- Ties together the lower ends of three upright knife arms in a shredder's rotor. The arms hang from a plate above; the shaft is not joined to this part.
- Datum: the rotor's axis and the chamber floor.
- Arms: steel, 25 mm thick radially, 50 wide, 104 long, 120 degrees apart. Their outer faces are at radius 144 mm and their lower ends 25 mm above the floor.
- The knives lie flat against the arms' outer faces and run on down past this part, which must back them.
- A fixed bearing housing, 120 mm across, stands in the middle. The screen's inside radius is 165 mm.
- Speed 2,263 rpm (237 rad/s). Arm and knife pull outward with (1.0 kg x 0.132 m + 0.6 kg x 0.149 m) x 237² = 12.4 kN, half of it here.
- Knife gap 0.15 mm. Shred must not pack on the floor.
- One per rotor: 150 a year.

Without a tie at the bottom, each arm would be a cantilever. The outward pull would bend it by 12,400 x 104³ / (8 x 210,000 x 65,100) = 0.13 mm, nearly the whole knife gap. A ring with three spokes stops that.

- **Make:** laser-cut from 25 mm S355 plate, with the spokes 1 mm over length, and welded to the arms. Its underside and spoke ends are faced after welding, to 24 mm thick and radius 144, with the rotor on its journals, so distortion doesn't reach the knives.
- **Bore:** 124 mm, 2 mm clear of the housing all round.
- **Ring:** 28 mm wide, out to radius 90. Bending from the arms' pull is 0.19 x 6,200 x 76 over 24 x 28² / 6, about 29 MPa. Corners of 20 mm radius ease the change into the spokes.
- **Spokes:** 50 mm wide like the arms, with flat ends at radius 144 that continue the knife seats.
- **Height:** the underside runs 1 mm above the floor and sweeps it.

The model, in OpenSCAD:

```openscad
// Lower spider, as finished. z = 0 is its underside, 1 mm above the chamber floor.

$fn = 192;

KNIFE_T = 10;
KNIFE_BACK = 154;
KNIVES = 3;
SPIDER_T = 24;
SPIDER_HUBS = [90, 62];
SPIDER_BLEND_R = 20;
ARM = [25, 50];
KNIFE_SEAT = KNIFE_BACK - KNIFE_T;
COLUMN_GAP = 2;
HOUSING_D = 120;

module spider_outline(hub, bore, reach = KNIFE_SEAT) {
    difference() {
        // blend the arms into the hub
        offset(r = -SPIDER_BLEND_R) offset(delta = SPIDER_BLEND_R)
            union() {
                circle(r = hub);
                for (i = [0 : KNIVES - 1])
                    rotate(i * 360 / KNIVES)
                        translate([0, -ARM[1] / 2])
                            square([reach, ARM[1]]);
            }
        circle(d = bore);
    }
}

linear_extrude(height = SPIDER_T)
    spider_outline(SPIDER_HUBS[0], HOUSING_D + 2 * COLUMN_GAP);
```
